- Closes the rear of a hollow robot motor, holds the rotor's rear bearing and carries a brake. Datum: the lid's front face, on the motor axis; angles as seen from the brake.
- Housing: bore 72.02 mm with a flat shoulder at the datum. Three M2.5 countersunk screws come in radially at 0, 120 and 240°, 4.5 mm behind the datum.
- Bearing: 32 mm outside, 7 wide, flush with the datum. It must slide, because a wave washer behind it, 1 mm thick when pressed, preloads the rotor.
- Brake: 56 mm diameter, on the rear face, three M2.5 screws on a 49 mm circle at 30, 150 and 270°. Torque up to 1.1 N m.
- A 3 mm bundle of motor leads comes out at 180°, about 32 mm from the axis.
- A hollow shaft of 20 mm passes through at up to 2,000 rpm. Behind the bearing it carries the brake's hub, 23.4 mm across, which reaches 2 mm into the lid.
- Needed: 200 a year.

The rotor runs true only if the bearing seat is concentric with the rim. So the lid is turned from 6061-T6, with rim and seat cut in one chucking. The rim is 71.97 mm, 0.05 under its bore, and the seat is 32.02, which lets the bearing slide under the washer.

Thickness follows from the stack: 7 for the bearing, 1 for the pressed washer and a 1 mm lip behind it, 9 mm in all. The lip's 28 mm bore clears the brake's hub on the shaft by 2.3 mm all round.

That thickness also leaves room for the radial M2.5 threads, 7.2 mm long, at mid-height. The brake's threads run right through; at 1.1 N m each screw sees only 1.1 / 0.0245 / 3 = 15 N. They lie 30° from the radial ones, so the holes don't meet.

The leads leave through a 6 mm slot that is open at the rim, so they are laid in and not threaded.

The model, in CadQuery:

```python
"""Motor lid 20. z = 0 is the drive's mounting face: the lid's front face, the datum, lies at z = -60.3, and the brake beyond it toward -z.
Seen from the brake, 90 degrees points to -y."""

import math
import cadquery as cq

LID_STEP, LID_PLAY, LID_SCREW, LEAD_SLOT, FIT = 2, 0.03, 2.5, 6, 0.02
BOARD_SCREWS = (0, 120, 240)
BRAKE_SCREWS = (30, 150, 270)
PITCH = {2.5: 0.45}

motor_d, stator_bore = 70, 51
ball_d, ball_width = 32, 7  # rotor bearing
brake_pcd = 49

front = -60.3
thickness = ball_width + 2
lid_back = front - thickness
lead_radius = (motor_d + stator_bore) / 4 + 1

# round body with the bearing's seat
lid = (
    cq.Workplane("XY", origin=(0, 0, lid_back))
    .circle((motor_d + LID_STEP - LID_PLAY) / 2)
    .extrude(thickness)
    .faces("<Z").chamfer(0.3)
    .faces(">Z").chamfer(0.2)
    .faces(">Z").workplane(origin=(0, 0, front))
    .cboreHole(ball_d - 4, ball_d + FIT, thickness - 1)
    .faces(">Z").edges(cq.selectors.RadiusNthSelector(0)).chamfer(0.4)
)

# way out for the motor's leads
lid = lid.cut(
    cq.Workplane("XY", origin=(0, 0, lid_back))
    .center(-lead_radius - 5, 0)
    .slot2D(10 + LEAD_SLOT, LEAD_SLOT)
    .extrude(thickness)
)

# tapped through for the brake
brake_face = cq.Plane(origin=(0, 0, lid_back), xDir=(1, 0, 0), normal=(0, 0, -1))
brake_points = [
    (brake_pcd / 2 * math.cos(math.radians(a)), brake_pcd / 2 * math.sin(math.radians(a)))
    for a in BRAKE_SCREWS
]
lid = lid.cut(
    cq.Workplane(brake_face).pushPoints(brake_points).circle(2.5 / 2).extrude(-thickness)
)

# tapped from the rim for the board's screws
rim = (motor_d + LID_STEP) / 2
thread = 7.2
depth = thread + 3.5 * PITCH[LID_SCREW]
r = (LID_SCREW - PITCH[LID_SCREW]) / 2
screw_hole = (
    cq.Workplane("XZ", origin=(0, 0, (front + lid_back) / 2))
    .polyline([
        (rim + 0.5, 0),
        (rim + 0.5, LID_SCREW / 2),
        (rim - thread, LID_SCREW / 2),
        (rim - thread, r),
        (rim - depth, r),
        (rim - depth - 0.364 * r, 0),  # a drill's point of 140 degrees
    ])
    .close()
    .revolve(360, (0, 0), (1, 0))
)
for a in BOARD_SCREWS:
    lid = lid.cut(screw_hole.rotate((0, 0, 0), (0, 0, 1), a))

result = lid
```
